A gloved finger throws this lever to change over a toggle switch. Datum: its pivot, z up along the lever.

It swings 12.5° each way about a 2.5 mm pin along y, inside a 7.0 mm bore. From 0.4 mm below the pivot the bore widens evenly, to 8.5 mm across at 3.6 mm below. The stop is the bore's conical mouth, 15° a side, whose lip is 8.6 mm above the pivot and 8.8 mm across. The tip must stand at least 14 mm above that lip and travel at least 10 mm. A hand may push it against the stop with 100 N.

Below, a spring of 6.4 mm outside and 5.0 mm inside diameter presses up with 14 N at z −2.2. A plastic slider with a 3.15 mm hole runs on the lower end; its hole spans z −4.8 to −14.1 at rest and rises 1.1 mm at mid-throw. Live metal under that end comes up to z −15.9, and 3 mm of air is required. 250,000 a year.

Bat, ball and stem share one axis, so I turn the lever in one piece from free-machining C360 brass, cross-drill and ream it, tumble it and nickel-plate it.

The bat tapers 2.5° a side. Leaning 12.5°, it then lies flat along the 15° mouth. It ends in a 6.0 mm round tip, 25.7 mm above the pivot: 16.6 mm clear of the lip when leaning, with 11.1 mm of travel. Pushed with 100 N at the tip's centre it bends over the lip, where it is 4.84 mm thick: 100 × 13.4 / 11.1 mm³ = 120 MPa, well under half-hard bar's 300 MPa or so.

The 6.9 mm ball nearly fills the bore. Its pin hole is 2.55 mm, to turn freely, and 0.9 mm of metal remains between the hole and the flat that seats the spring.

The 3.0 mm stem ends at z −12.8. That leaves about 8 mm inside the slider at rest and 3.1 mm of air to live metal.

The model, in FreeCAD:

```python
"""Lever. Origin on the pivot."""

from math import cos, radians, sin, sqrt, tan
import FreeCAD as App
import Part
from FreeCAD import Vector

BAT_L = 22.7
TIP_D = 6.0
BAT_TAPER = 2.5
PIN_HOLE = 2.55
BALL_D, BALL_FLAT, STEM_D, STEM_L, STEM_CHAMFER = 6.9, 2.2, 3.0, 12.8, 0.2
SPRING_D = 6.4


def sind(a):
    return sin(radians(a))


def cosd(a):
    return cos(radians(a))


def tand(a):
    return tan(radians(a))


def bat_r(height):
    """Radius of the bat at a height above the pivot."""
    return TIP_D / 2 / cosd(BAT_TAPER) - (BAT_L - height) * tand(BAT_TAPER)


CROWN = Vector(TIP_D / 2 * cosd(BAT_TAPER), 0, BAT_L - TIP_D / 2 * sind(BAT_TAPER))
NECK = Vector(bat_r(0.8 * BALL_D / 2), 0, sqrt(BALL_D**2 / 4 - bat_r(0.8 * BALL_D / 2) ** 2))
SKIRT = Vector(SPRING_D / 2, 0, -sqrt(BALL_D**2 - SPRING_D**2) / 2)

ball, stem = BALL_D / 2, STEM_D / 2
tip_mid = (90 - BAT_TAPER) / 2
tip = Vector(0, 0, BAT_L + TIP_D / 2)
lower = Part.makePolygon([
    tip,
    Vector(0, 0, -STEM_L),
    Vector(stem - STEM_CHAMFER, 0, -STEM_L),
    Vector(stem, 0, STEM_CHAMFER - STEM_L),
    Vector(stem, 0, -BALL_FLAT),
    Vector(SKIRT.x, 0, -BALL_FLAT),
    SKIRT,
])
ball_arc = Part.Arc(SKIRT, Vector(ball, 0, 0), NECK).toShape()
bat = Part.makeLine(NECK, CROWN)
tip_arc = Part.Arc(
    CROWN,
    Vector(TIP_D / 2 * cosd(tip_mid), 0, BAT_L + TIP_D / 2 * sind(tip_mid)),
    tip,
).toShape()
profile = Part.Face(Part.Wire(lower.Edges + [ball_arc, bat, tip_arc]))
lever = profile.revolve(Vector(0, 0, 0), Vector(0, 0, 1), 360)
pin_hole = Part.makeCylinder(PIN_HOLE / 2, 2 * BALL_D, Vector(0, -BALL_D, 0), Vector(0, 1, 0))

result = lever.cut(pin_hole)
Part.show(result)
```
